- Joins the plus of one AA cell to the minus of its neighbour in a toy's battery box.
- Datum: top of the mounting groove, on the centre line of the box's end wall.
- Cell axes lie 7.3 mm to either side and 11.5 mm below. Cells are 49.2 to 50.5 mm long in a bay of 55.6, with a similar contact at the far end.
- Groove: 25.4 mm wide, 0.9 deep, open at the bottom, so the part goes in from below.
- A slot in the roof, 3.8 × 1 mm, on the centre line, is there for retention. The roof is 1.5 mm thick there.
- At the plus cell, two ribs 6 mm apart hang from the roof, 0.9 to 3.85 mm off the wall; the groove runs on behind them. The contact must work between them, and a cell put in the wrong way round must stop on them before it touches the contact.
- 0.5 A running, 1.2 A for a moment if the motor stalls.
- Cells are changed by hand for years; 200,000 a year.

Cell length varies by 1.3 mm, so the contact must spring, and it must keep its force over many changes. It is stamped from 0.3 mm stainless spring strip, nickel plated for a sound contact.

One frame, 25.2 mm wide, slides into the groove and carries two leaves cut from its own middle. Each leaf is 5.4 mm wide, so it works between the ribs. It leans 15° toward the cell, and its tip bends back 50° so that a cell pushed in from below rides over it. The leaves are to be formed 6° further than they sit. Free, they then stand 3.6 mm off the wall, 0.2 mm short of the ribs' faces, but only while the frame lies against the wall. As drawn, the strip has 0.6 mm of play in the groove. The leaf between the ribs can so come 4.2 mm off the wall, 0.4 mm past their faces, and a reversed cell that is put in first can touch it. The frame's two outer legs must be bowed 1 mm forward at half their height, so that they spring against the front of the groove and hold the frame to the wall. The model doesn't have this yet. I estimate 0.5 to 3.6 N on a cell over the whole range of lengths, still to be measured.

A 3.4 mm tag passes through the roof slot and is bent over by 80°, which holds the part without a screw. It has a 1.5 mm hole. The path from leaf to leaf is about 0.02 Ω, so 0.5 A loses 10 mV.

The model, in FreeCAD:

```python
"""Cell bridge."""

import math
import FreeCAD as App
import Part
from FreeCAD import Vector

CELL_LONG = 50.3
CELL_Y = 7.3
BAY_X = (-13.6, 42)
STRIP, STRIP_RADIUS, LEAF_ANGLE, TIP_ANGLE, LEAF_TIP = 0.3, 1.8, 15, 50, 2.3
CONTACT_HALF = 5.3
CONTACT_BAR = 2
LEAF_ROOT = 2.5
LEAF_HALF = 2.7
LEAF_GAP = 0.6
TAG_HALF, TAG_ROOT, TAG_LONG, TAG_ANGLE, TAG_HOLE = 1.7, 0.4, 3.6, 80, 1.5

LEAF_RISE = (BAY_X[1] - BAY_X[0] - CELL_LONG) / 2
LEAF_LONG = (LEAF_RISE - STRIP - (2 * STRIP_RADIUS + STRIP) * (1 - math.cos(math.radians(LEAF_ANGLE)))) / math.sin(math.radians(LEAF_ANGLE))
BEND = STRIP_RADIUS + STRIP / 2
CONTACT_HIGH = LEAF_ROOT + BEND * math.radians(LEAF_ANGLE + TIP_ANGLE) + LEAF_LONG + LEAF_TIP
TAG_FLAT = TAG_ROOT + BEND * math.radians(TAG_ANGLE) + TAG_LONG
TAG_FOLD = App.Placement(Vector(0, TAG_ROOT, STRIP_RADIUS + STRIP), App.Rotation(Vector(1, 0, 0), TAG_ANGLE)) * App.Placement(Vector(0, 0, -STRIP_RADIUS - STRIP), App.Rotation())


def folded(start, *runs):
    """The section of a bent strip that leaves Y = 0 upward (1) or downward (-1): straights, with the angles of the bends between them."""

    def along(angle):
        return Vector(0, start * math.cos(angle), math.sin(angle))

    def across(angle):
        return Vector(0, -start * math.sin(angle), math.cos(angle))

    half = STRIP / 2
    point, angle = Vector(0, 0, half), 0
    lower, upper = [], []
    for i, run in enumerate(runs):
        if i % 2:
            turn = math.radians(run)
            radius = math.copysign(BEND, run)
            centre = point + across(angle) * radius
            for edges, r in ((lower, radius + half), (upper, radius - half)):
                points = [centre - across(angle + turn * t) * r for t in (0, 0.5, 1)]
                edges.append(Part.Arc(*points).toShape())
            angle += turn
            point = centre - across(angle) * radius
        else:
            end = point + along(angle) * run
            for edges, side in ((lower, -half), (upper, half)):
                edges.append(Part.makeLine(point + across(angle) * side, end + across(angle) * side))
            point = end
    tip = Part.makeLine(point - across(angle) * half, point + across(angle) * half)
    root = Part.makeLine(Vector(0, 0, STRIP), Vector(0, 0, 0))
    return Part.Face(Part.Wire(lower + [tip] + upper[::-1] + [root]))


def extrude_both(section, x, half):
    """The section extruded half each way along X from x."""
    return section.translated(Vector(x - half, 0, 0)).extrude(Vector(2 * half, 0, 0))


middles = [-CELL_Y, CELL_Y]
fitted = True

width = 2 * (max(middles) + CONTACT_HALF)
strip = Part.makeBox(width, CONTACT_HIGH, STRIP, Vector(-width / 2, -CONTACT_HIGH, 0))
window = LEAF_HALF + LEAF_GAP
for x in middles:
    strip = strip.cut(Part.makeBox(2 * window, CONTACT_HIGH, STRIP + 2, Vector(x - window, -CONTACT_BAR - CONTACT_HIGH, -1)))

leaf = folded(-1, LEAF_ROOT, LEAF_ANGLE, LEAF_LONG, -TIP_ANGLE, LEAF_TIP)
tag = folded(1, TAG_ROOT, TAG_ANGLE, TAG_LONG) if fitted else folded(1, TAG_FLAT)
strip = strip.multiFuse([extrude_both(leaf, x, LEAF_HALF) for x in middles] + [extrude_both(tag, 0, TAG_HALF)])

hole = Part.makeCylinder(TAG_HOLE / 2, 2, Vector(0, TAG_LONG - TAG_HALF, -1))
place = TAG_FOLD if fitted else App.Placement(Vector(0, TAG_FLAT - TAG_LONG, 0), App.Rotation())
strip = strip.cut(hole.transformed(place.toMatrix()))

result = strip.removeSplitter()
Part.show(result)
```
